An electric cylinder's push rod needs a guide where it leaves the front cap. The rod is hard-chromed, 32 mm in diameter, and slides 250 mm at up to 250 mm/s. It does not rotate.

The cap offers a seat of 38 mm bore, 24 mm deep, with a 0.5 mm lead-in. Measured from the seat's mouth, a rubber buffer covers z = 0 and the seat's floor is at z = 24, with a 33 mm hole for the rod. A wiper further out keeps dust away.

At full reach, friction in the end joint and the leg's own weight press the rod sideways with up to about 650 N. Grease is put on at assembly and has to last between services. Thirty are needed a year.

Slow sliding under side load on a hard chromed rod suits greased phosphor bronze. For thirty a year it is turned from cored bar, with outside, bore and groove cut in one chucking so that they run true to each other.

The bush fills the seat's 24 mm depth. Its outside is 38.08 mm, a press fit of 0.08 mm in the 38 mm seat. Pressing closes the bore by about 0.05 mm, so it is turned to 32.15 mm and leaves about 0.10 mm of play on the rod.

A groove 3 mm wide and 33.5 mm in diameter, halfway along, stores grease. About 20 mm of bearing length remains, so the pressure is 650 / (32 × 20) = 1.0 MPa, low for bronze. Behind the groove the wall is still 2.3 mm thick. Chamfers of 0.5 mm at both ends, inside and out, help it into the seat and the rod into the bush.

CAD program (FreeCAD, mm):

```python
"""Rod bush."""

import FreeCAD as App
import Part
from FreeCAD import Vector

LEAD_IN = 0.5
ROD_D = 32
BUSH_D = 38
BUSH_L = 24
BUSH_GROOVE = (33.5, 3)  # holds grease: diameter, width
BUSH_OUTER, BUSH_BORE = BUSH_D + 0.08, ROD_D + 0.15  # pressed in, which closes its bore by 0.05


def ring(outer, inner, height):
    return Part.makeCylinder(outer / 2, height).cut(Part.makeCylinder(inner / 2, height))


bush = ring(BUSH_OUTER, BUSH_BORE, BUSH_L)
bush = bush.makeChamfer(LEAD_IN, [e for e in bush.Edges if isinstance(e.Curve, Part.Circle)])
groove = Part.makeCylinder(
    BUSH_GROOVE[0] / 2, BUSH_GROOVE[1], Vector(0, 0, (BUSH_L - BUSH_GROOVE[1]) / 2)
)
bush = bush.cut(groove)

result = bush
Part.show(result)
```
